Dusty air passes from a floating roller deck up into a robot vacuum's bin, and this duct joins the two. Heights are in mm from the floor.

- Deck: a collar 67.2 x 16.2 outside, corner radius 5.6, from 33 to 35.5.
- Fixed shelf above: an opening 69.1 x 18.1, corner radius 6.6, from 45.5 to 47.7.
- The bin's flat floor comes down to 49.2 and has to seal; the bin is lifted out for emptying.
- The deck swings on a pivot 49 mm ahead of the duct, at height 15, by 6.5 degrees up and 2.5 down.
- Only about 1.5 N of the deck's weight is there to pull the duct longer.
- Air opening 64 x 13 kept clear. Suction up to 13 kPa when the rollers are blocked.
- Dust, hair and some damp. 300,000 a year.

The duct must follow 49 x sin 6.5° = 5.5 mm up and 49 x sin 2.5° = 2.1 mm down at its middle, and the downward way has only 1.5 N behind it. Softness decides the shape. The collar's rear edge, 57 mm from the pivot, rises 6.5 mm, and as the collar stands 18 mm above the pivot, it also moves about 2.4 mm forward. There the fold, 6 mm high, closes fully and the free wall beside it gives the last 0.5 mm; the collar itself stays over 3 mm under the shelf.

It is pressed in silicone with a single fold that stands out 5 mm, between heights 37 and 43. The wall is 1 mm on the straight parts, but the sloping flanks of the fold come out at about 0.5 mm. I estimate 0.5 N/mm, so sinking 2.1 mm takes about 1 N. One fold also strips off the core in one pull.

The lower sleeve is 0.25 mm smaller than the collar on each side, which is too little to hold it. It stretches by 1%, and silicone of 1.5 MPa, 1 mm thick, then presses on the collar's 2.5 mm with only 2π x 0.01 x 1.5 x 1 x 2.5 = 0.24 N, against the 1 N that pulls as the deck sinks. So the sleeve is glued to the collar with neutral-cure silicone, all round and over the full 2.5 mm, before the deck goes in and the flange is drawn up through the shelf. The upper sleeve is a light press in the shelf's opening. A solid flange 1.7 mm thick, which stands 0.2 mm above the bin's floor, can't seal there. 0.2 mm is 12% of its thickness, which over the 346 mm² that bear on the shelf takes about 60 N, and the empty bin weighs about 2 N. The bin rides on such a flange, and leaks where the mouldings' scatter takes up the 0.2 mm. So the flange on the shelf is only 0.8 mm thick, and a lip 0.5 mm thick rises outward from its inner edge to height 50.2. The bin presses the lip down 1 mm. With 168 mm of lip that stands out 2.5 mm from its root, this takes about 1.5 x 168 x 0.5³ / (4 x 2.5³) = 0.5 N, and 0.2 mm of scatter still leaves it pressed by 0.8 mm. Flange and flattened lip are 1.3 mm together, in a gap of 1.5 mm. As the lip leans outward, the suction draws it against the bin. But the bin doesn't clamp so thin a flange, and at 13 kPa the suction on the 8.5 mm of wall above the fold's middle pulls each long side inward with about 0.013 x 8.5 x 56 = 6 N. So the flange is glued to the shelf with the same silicone, all round, once it is drawn through. To take the deck out, it is cut free.

Whether the fold holds its shape at 13 kPa is to be tested.

The part in CadQuery (millimetres):

```python
"""Bellows."""

import cadquery as cq

SHELF_Z = 47.7
BIN_SHELF_Z = 49.2
FLANGE_TOP = SHELF_Z + 0.8
LIP_TOP = BIN_SHELF_Z + 1  # when free; the bin presses it down
PORT_SIZE = (64, 13)
BELLOWS_FOLD_Z = 40
BELLOWS_FOLD = 5  # deep, so that the deck sinks by its own weight
BRUSH_DECK_Z = (6.3, 33)


def ring(grow, z):
    outline = cq.Sketch().rect(PORT_SIZE[0] + 3.2 + 2 * grow, PORT_SIZE[1] + 3.2 + 2 * grow).vertices().fillet(5.6 + grow)
    return outline.moved(cq.Location(cq.Vector(0, 0, z)))


def loft(levels):
    return cq.Workplane("XY").placeSketch(*[ring(grow, z) for grow, z in levels]).loft(ruled=True)


def make_bellows():
    """Glued round the deck's collar and on the shelf that it passes; the lip on its flange seals under the bin."""
    levels = [(-0.25, BRUSH_DECK_Z[1]), (-0.2, BELLOWS_FOLD_Z - 3), (BELLOWS_FOLD, BELLOWS_FOLD_Z), (0, BELLOWS_FOLD_Z + 3), (0, FLANGE_TOP)]
    lip = [(0.5, FLANGE_TOP), (3, LIP_TOP - 0.45), (3, LIP_TOP)]
    bore = levels[:-1] + [(0, FLANGE_TOP + 0.3), (2.8, LIP_TOP)]  # flares at the top, and leaves the lip 0.5 thick
    flange = cq.Workplane("XY").placeSketch(ring(3, SHELF_Z)).extrude(FLANGE_TOP - SHELF_Z)
    return (
        loft([(grow + 1, z) for grow, z in levels])
        .union(flange)
        .union(loft(lip))
        .cut(loft(bore))
    )


result = make_bellows()
```
